Springs pull the two forearm rods of a delta robot together, and this cross pin gives them their hold at a rod's end. It passes through a barrel 18 mm across, in a 4.05 mm hole that lies 4 mm off the barrel's axis. From the pin's middle outward, a plastic spool with a 4.1 mm bore sits on each side, between 9.15 and 19.9 mm. The spring's eye lies on it at 16.15 mm, pulls with about 40 N across the pin, and turns the spool a little with every pick. Spools wear and must come off with hand tools. The joint runs dry, in dust and the odd splash. At twelve to a robot, the yearly need is 1,200.

Bright stainless bar of 4 mm already has the right diameter, so the lathe only faces it, chamfers it and cuts two grooves. Grade 303 machines freely and doesn't rust where a spool keeps rubbing it.

The highest stress is where the pin leaves the barrel. As the hole lies off centre, that is 8.1 mm from the middle, so the lever is 8.1 mm: 40 × 8.1 / 6.28 = 52 MPa, which is low for this steel.

The grooves are 3.2 mm across and 0.65 mm wide, for standard E-clips. They start at 20.05 mm, which leaves each spool 0.15 mm of play on its outer side. The pin's 44 mm length puts 1.3 mm of metal outside each groove. The middle stays plain, to be bonded into the barrel.

The model, in FreeCAD:

```python
"""Spring pin."""

import FreeCAD as App
import Part
from FreeCAD import Vector

BARREL_D = 18
SPRING_PIN_D = 4
SPRING_PIN_L = 44
SPOOL_IN = 7
SPOOL_STEP = 2.5
SPOOL_PLAY = 0.15
CLIP_GROOVE = 3.2
CLIP_SLOT = 0.65
SPOOL_Y = BARREL_D / 2 + SPOOL_PLAY + SPOOL_IN
CLIP_Y = SPOOL_Y + 1.5 * SPOOL_STEP + SPOOL_PLAY


def ring(bore, outside, z0, z1):
    """A ring about Z."""
    base = Vector(0, 0, z0)
    disc = Part.makeCylinder(outside / 2, z1 - z0, base)
    return disc.cut(Part.makeCylinder(bore / 2, z1 - z0, base))


pin = Part.makeCylinder(SPRING_PIN_D / 2, SPRING_PIN_L, Vector(0, 0, -SPRING_PIN_L / 2))
rims = [e for e in pin.Edges if isinstance(e.Curve, Part.Circle)]
pin = pin.makeChamfer(0.3, rims)

for z in (CLIP_Y, -CLIP_Y - CLIP_SLOT):
    pin = pin.cut(ring(CLIP_GROOVE, SPRING_PIN_D + 1, z, z + CLIP_SLOT))

result = pin
Part.show(result)
```
